A two-blade rotor rocks like a seesaw on a cross pin. Two equal plates, one above and one below, close round the pin's bushes and hold both blades. Please design the plate.

Datum: the pin's axis, which is x; y runs along the blades, z away from the other plate.
- Bushes: 12 mm outside, with flanges 1 mm thick and 18 across, between cheeks 47.5 apart.
- Blade bolts: M8 at y = ±55, with heads or nuts up to 15 wide over the corners.
- Between the plates lies each blade's eye with its washers, 24.2 thick in all and 46 across.
- The lower plate's outer face must be at z = 20. It rests on a rubber block, 38 x 40, and when rocked by 9° it lands on stops that stand at y = 21 to 25 on both sides.

At 1,900 rpm each blade pulls outward with 5.6 kN, shared by the plates, and lift bends the pair. Outdoors, in pesticide mist. 160,000 a year.

Half of each blade's pull, 2.8 kN, goes through this plate from bolt to bolt. Die-cast A380 suits the number and gives bush seat, bolt holes and pockets without machining. Its 3 to 4% of copper lets it pit in pesticide mist, so the casting is painted: a black acrylic electrocoat of 20 µm, which also reaches into the pockets and narrows the bush bore by at most 0.04 mm.

The outer part is 46 mm wide and 158 long, from z = 12.1 to 20, which leaves the blades their 24.2 mm. A middle block, 45 x 52, fills the space down to the split plane and carries half of the 12 mm bush bore.

At the bolts a 24 mm seat is sunk by 2 mm, so 5.9 mm of metal stays under the head. The net section there is about 265 mm², and the pull makes 11 MPa. The rest is reserve for bending by lift.

The middle would be 20 mm thick and prone to pores, so three pockets thin it: one from outside, above the bush bore, and one at each side of that from the split plane, which leaves 4 mm of metal over it. Rocked by 9°, the plate meets the stops with its face from y = 24.4 to 28.5, which is solid metal.

The outer two open inward for the sake of the rubber block. Three pockets from outside would leave it only some 440 of its 1,520 mm² to bear on, and almost nothing at its outer ends, where it resists the rocking most. This way it bears on some 1,035 mm² and misses only a patch 14 mm wide along the pin, where it resists the rocking least.

The model, in CadQuery:

```python
"""Blade grip. One of two like plates that close round the teeter bush and hold the blades' eyes between them."""

import cadquery as cq

BLADE_PIVOT, BLADE_EYE, BLADE_WASHER, GRIP_H = 55, 21, 1.6, 20
SIDES = (1, -1)


def oblong(w, h, r, spots=((0, 0),)):
    return cq.Sketch().push(list(spots)).rect(w, h).reset().vertices().fillet(r).reset()


def level(z):
    return cq.Workplane("XY", origin=(0, 0, z))


BUSH_D, GRIP_SEAT = 12, GRIP_H - 2

under = BLADE_EYE / 2 + BLADE_WASHER
pivots = [(0, k * BLADE_PIVOT) for k in SIDES]

plate = level(under).placeSketch(oblong(46, 2 * BLADE_PIVOT + 48, 22)).extrude(GRIP_H - under, taper=1.2)
block = level(under).placeSketch(oblong(45, 52, 4)).extrude(-under, taper=2)

# from the split plane, so that the rubber block's ends have a face to bear on
end_pockets = level(0).placeSketch(oblong(35, 9, 2.5, [(0, k * 16) for k in SIDES])).extrude(GRIP_H - 4, taper=2.5)
top_pocket = level(GRIP_H).placeSketch(oblong(35, 14, 2.5)).extrude(11.5 - GRIP_H, taper=3)
seats = level(GRIP_H).pushPoints(pivots).circle(24 / 2).extrude(GRIP_SEAT - GRIP_H, taper=10)
bush = cq.Workplane("YZ").circle(BUSH_D / 2).extrude(30, both=True)
bolt_holes = level(under).pushPoints(pivots).circle(8.2 / 2).extrude(GRIP_SEAT - under, taper=-2)

result = (
    plate.union(block)
    .cut(end_pockets)
    .cut(top_pocket)
    .cut(seats)
    .cut(bush)
    .cut(bolt_holes)
)
```
